A wind turbine mast hinges down for service 1.4 m above the ground. I need the lower of the two flanges that meet there.

Take the mast axis and the joint face as datum. Below is a 508 x 12.5 mm tube with gussets. Above, a 50 mm flange with a 440 mm bore comes down on the joint face. Sixteen M24 bolts on a 610 mm circle, the first 11.25° from the hinge side, pass through it and reach 55 mm below the face. Each is tightened to 190 kN from above.

The hinge axis lies in the joint face, 400 mm out. Two knuckles, each 100 mm wide and centred 260 mm to either side, have eyes of 80 mm diameter; their lower lugs are carried by this flange. Cables swing through the bore as the mast tilts.

Worst case: 138 kN m in a 60 m/s gust. Outdoors, 20 years, 300 a year.

Two jobs shape this plate: clamping the mast in a storm and carrying the hinge.

The gust adds 4 × 138 / (16 × 0.61) = 57 kN to the worst bolt, which sits 51 mm outside the tube. Over a 100 mm strip of 50 mm plate that is 57,000 × 51 / (100 × 50² / 6) = 70 MPa. The same 50 mm gives the M24 threads two diameters of engagement. Because the holes are tapped, nobody has to hold nuts among the gussets.

A plain 700 mm disc would curve away from the knuckles: 310 mm to the side, its edge is only 162 mm out. The hinge side is therefore squared, 670 mm wide, with its edge 352 mm out. That gives the lugs a straight seat and stays 8 mm clear of their eyes.

It is flame cut from S355 and welded to the tube. Facing and drilling come afterwards, since welding would warp a finished face. The stub is then galvanised. The holes are tapped last, because zinc would clog finished threads, and the bare threads are greased.

CAD program (CadQuery, mm):

```python
"""Stub flange. z = 0 is its underside, so the joint face lies at z = 50; +x points to the hinge."""

import cadquery as cq

FLANGE_BORE = 440
HINGE_D, HINGE_T, HINGE_PCD, HINGE_BOLTS, HINGE_EAR = 700, 50, 610, 16, 670
FLANGE_EDGE = 352
PLATE_BREAK = 0.5

hole = 24

# the square side carries the knuckles
square_side = (
    cq.Workplane("XY")
    .box(FLANGE_EDGE, HINGE_EAR, HINGE_T, centered=(False, True, False))
    .edges("|Z")
    .fillet(15)
)

result = (
    cq.Workplane("XY")
    .circle(HINGE_D / 2)
    .extrude(HINGE_T)
    .union(square_side)
    .faces(">Z")
    .workplane(origin=(0, 0, 0))
    .hole(FLANGE_BORE)
    .faces("|Z")
    .edges()
    .chamfer(PLATE_BREAK)
    .faces(">Z")
    .workplane(origin=(0, 0, 0))
    .polarArray(HINGE_PCD / 2, 180 / HINGE_BOLTS, 360, HINGE_BOLTS)
    .hole(hole)
)
```
